Upper half of a toy robot's right foot, which covers a drive and carries the body. Datum: middle of the foot, on the table; x outward, y backward, z up.

- Sole: oval 79 x 164 mm, edge at z = 6.5, with a 2 mm lip 2.4 mm inside it. A toe strip rises 3 mm, 61 mm wide below and 53 above. The wells of four 2.6 mm screws from below end at z = 13, at (±28.5, 52), (±23, -51).
- Body: two 5.2 mm bosses face backward, ends at y = -26.4, x = -23 and -10, z = 52. A ramp 1.3 mm wide bears down at (-16.5, 24, 47). The shell's edge follows the dome ahead of the bosses, about 0.3 mm clear of it.
- Roller: 13 mm wide; its 2 mm pin lies in an open cradle at y = -55.5, z = 8, and must be held down.
- Gear housing: 27 mm wide, top at y = 56, z = 34.35; needs backing against knocks.
- Plugs of 7.9 x 4.5 mm pass up near (-20, -7).
- Loads: 50 N upward, anywhere from roller to wheel (y = 56); 50 N pull.
- 30,000 a year.

The load path comes first. With 50 N under the wheel, the foot pivots about the ankle screws and pushes up on the ramp with 50 x 83 / 51 = 81 N. I meet the ramp with a rib 8 mm wide and 1.6 mm thick, which sees about 6 MPa over its full section. Where it crosses the narrow ramp the pressure is several times that, and needs a test.

The ankle is an upright lug, 2.2 mm thick, with a gusset behind. Its two round seats are 0.6 mm deep and take the ends of the body's bosses, which place the foot. A push under the roller pries at this joint and needs a test. Just above the gusset the lug's section modulus is 18 mm³, so alone it would see 50 x 28.5 / 18 = 79 MPa, about twice what ABS bears: it relies on the shell's edge, which the dome meets after about 0.3 mm. A 50 N pull at the middle of the foot, 27 mm behind the screws, pries nearly as hard and belongs in the same test.

The rest is an ABS dome with a 2 mm wall and a top at z = 44, injection moulded. Inside, two ribs end at z = 9, right on top of the roller's pin. Another stops 0.2 mm above the gear housing: it doesn't press in use, but backs the housing when the wheel is knocked.

A 10 mm hole passes the plugs, which measure 9.1 mm across their corners. The toe is cut out for the sole's strip with 0.15 mm of play.

The model, in CadQuery:

```python
"""Right foot."""

import math
import cadquery as cq

RIB = 1.2
DRAFT = 0.6  # ribs, bosses and bores
PILOT, CLEAR, BOSS = 2.1, 3, 5.2  # for shell screws
SPOT_D, SPOT_DEEP = 5.5, 0.6  # a square seat in a drafted lug, which the end of the body's boss enters
LUG_T = 2.2
FOOT, FOOT_FULL, HEEL_FULL, FOOT_DRAFT = (39.5, 82, 82, (3.6, 3.2)), 2.3, 2.4, 3  # heel and toe
FOOT_TOP = 44
FOOT_WALL = 2
SOLE_TOP = 6.5
TOE_STRIP = (30.5, 26.5, 3)  # half width below and above, height
SOLE_SCREWS, SOLE_BOSS_Z = [(s * x, y) for x, y in ((28.5, 52), (23, -51)) for s in (-1, 1)], 13
ANKLE_SCREWS, ANKLE_Z, ANKLE_Y = (-23, -10), 52, -27
ANKLE_HOLE, ANKLE_HOLE_AT = 10, (-20, -7)  # passes the plugs of motor and edge sensor
REST_AT = (-16.5, 24, 47)
REST = (8, 1.6)
WHEEL_Y = 56
TYRE_D = 32
ROLLER_Y = -55.5
ROLLER_D = 16
ROLLER_W = 13
PIN_D = 2
END_PLAY = 0.2
WHEEL_HUB_W = 23.4
CASE_WALL = 1.35
CASE_END = 1.6
WHEEL_ROOM = 17


def sin(degrees):
    return math.sin(math.radians(degrees))


def cos(degrees):
    return math.cos(math.radians(degrees))


def tan(degrees):
    return math.tan(math.radians(degrees))


AXLE_Z = TYRE_D / 2


def polar(r, degrees):
    return r * cos(degrees), r * sin(degrees)


def oval(half, up, down, full, z=0, count=32):
    """A closed outline at height z. full: 2 is an ellipse, 3 has full corners; (up, down) if they differ."""
    above, below = full if isinstance(full, tuple) else (full, full)
    points = []
    for k in range(count):
        c, s = polar(1, 360 * k / count + 45)
        n = above if s > 0 else below
        r = (abs(c) ** n + abs(s) ** n) ** (-1 / n)
        points.append(cq.Vector(half * r * c, (up if s > 0 else down) * r * s, z))
    return cq.Wire.assembleEdges([cq.Edge.makeSpline(points, periodic=True, parameters=list(range(count + 1)))])


def dome(plan, base, top, full, draft, wall=0, start=0, steps=14, back=1):
    """A dome on the oval plan from z = base up to top, or its room, one wall further in. A negative start runs on past the base; with back over 1 it is fuller toward +y."""
    sections = []
    for k in range(steps + 1):
        c, s = polar(1, start + (83 - start) * k / steps)
        r = (c**full + max(s, 0) ** full) ** (-1 / full)
        rise = r * s * (top - base - wall)
        shares = r * c, 1 - max(1 - r * c, 0) ** back, r * c
        sizes = [(size - wall - rise * tan(draft)) * share for size, share in zip(plan, shares)]
        sections.append(oval(*sizes, plan[3], base + rise))
    return cq.Solid.makeLoft(sections)


def foot_skin(wall=0):
    return dome(FOOT, SOLE_TOP, FOOT_TOP, FOOT_FULL, FOOT_DRAFT, wall, -3 if wall else 0, back=HEEL_FULL)


def toe_strip(play=0):
    below, above, high = TOE_STRIP
    run = (below - above) / high
    corners = [(below + play + run, SOLE_TOP - 1), (above + play, SOLE_TOP + high + play)]
    outline = corners + [(-x, z) for x, z in corners[::-1]]
    return cq.Workplane("XZ", origin=(0, -FOOT[2] - 1, 0)).polyline(outline).close().extrude(-FOOT[2] / 2)


def blade(width, thick, length):
    """A drafted rib that hangs from the origin and grows downward."""
    grow = length * tan(DRAFT)
    return (
        cq.Workplane("XY", origin=(0, 0, -length))
        .rect(width + 2 * grow, thick + 2 * grow)
        .extrude(length, taper=DRAFT)
    )


def standing_blade(width, thick, length):
    """The same rib, growing upward."""
    return blade(width, thick, length).rotate((0, 0, 0), (0, 1, 0), 180)


def boss(x, y, d=BOSS):
    """A sole screw's boss, from its seat up into the foot's wall."""
    length = FOOT_TOP - SOLE_BOSS_Z
    return cq.Solid.makeCone(d / 2, d / 2 + length * tan(DRAFT), length, cq.Vector(x, y, SOLE_BOSS_Z))


def reach(room, x, y, r):
    """How far it is from a sole screw's seat up to the wall of the room, at the nearest point of a circle."""
    lengths = []
    for a in range(0, 360, 60):
        dx, dy = polar(r, a)
        start = cq.Vector(x + dx, y + dy, SOLE_BOSS_Z)
        ray = cq.Edge.makeLine(start, start + cq.Vector(0, 0, FOOT_TOP))
        lengths.append(sum(edge.Length() for edge in ray.intersect(room).Edges()))
    return min(lengths)


def pilot(room, x, y, d=PILOT):
    """A drafted hole for a thread-forming screw, cored down to the wall or as deep as its core pin can reach."""
    depth = min(reach(room, x, y, d / 2) + 0.4, 10.5 * d)
    return cq.Solid.makeCone(d / 2, d / 2 - depth * tan(DRAFT), depth, cq.Vector(x, y, SOLE_BOSS_Z))


room, (inner, outer) = foot_skin(FOOT_WALL), ANKLE_SCREWS
lug_x, lug_top = (inner + outer) / 2, ANKLE_Z + 4

# ankle lug and its gusset, inside the body
lug = blade(outer - inner + 8, LUG_T - 0.08, lug_top - AXLE_Z * 2 + 2).translate((lug_x, ANKLE_Y + LUG_T / 2, lug_top))
gusset = blade(RIB, 10, ANKLE_Z - AXLE_Z * 2).translate((lug_x, ANKLE_Y + 6, ANKLE_Z - 3))
rest = blade(*REST, REST_AT[2] - AXLE_Z * 2).translate(REST_AT)

foot = (
    cq.Workplane(obj=foot_skin())
    .union(lug)
    .union(gusset)
    .union(rest)
    .cut(room)
    .cut(toe_strip(0.15))
)

# backs the gear lid when the wheel takes a knock
fittings = standing_blade(WHEEL_HUB_W + 2 * CASE_END, RIB, FOOT_TOP - 2 * AXLE_Z).translate(
    (0, WHEEL_Y, AXLE_Z + WHEEL_ROOM + CASE_WALL + END_PLAY)
)
for s in (-1, 1):  # ribs hold the roller's pin down
    rib = standing_blade(RIB, 8, FOOT_TOP - ROLLER_D / 2)
    fittings = fittings.union(rib.translate((s * (ROLLER_W / 2 + 1.6), ROLLER_Y - 0.5, (ROLLER_D + PIN_D) / 2)))
for x, y in SOLE_SCREWS:
    fittings = fittings.union(cq.Workplane(obj=boss(x, y)))
foot = foot.union(fittings.intersect(cq.Workplane(obj=foot_skin(FOOT_WALL / 2))))

for x, y in SOLE_SCREWS:
    foot = foot.cut(cq.Workplane(obj=pilot(room, x, y)))

# screw holes through the lug, each with a square seat that locates it on its boss
lug_seats = [(x, 0) for x in ANKLE_SCREWS]
seat_origin = (0, ANKLE_Y + SPOT_DEEP, ANKLE_Z)
foot = foot.cut(
    cq.Workplane("XZ", origin=seat_origin).pushPoints(lug_seats).circle(CLEAR / 2).extrude(1.5 * LUG_T, both=True)
)
foot = foot.cut(
    cq.Workplane("XZ", origin=seat_origin).pushPoints(lug_seats).circle(SPOT_D / 2).extrude(2 * SPOT_DEEP)
)

ankle_hole = cq.Solid.makeCone(ANKLE_HOLE / 2, ANKLE_HOLE / 2 + 0.15, 12, cq.Vector(*ANKLE_HOLE_AT, FOOT_TOP - 12))
result = foot.cut(cq.Workplane(obj=ankle_hole))
```
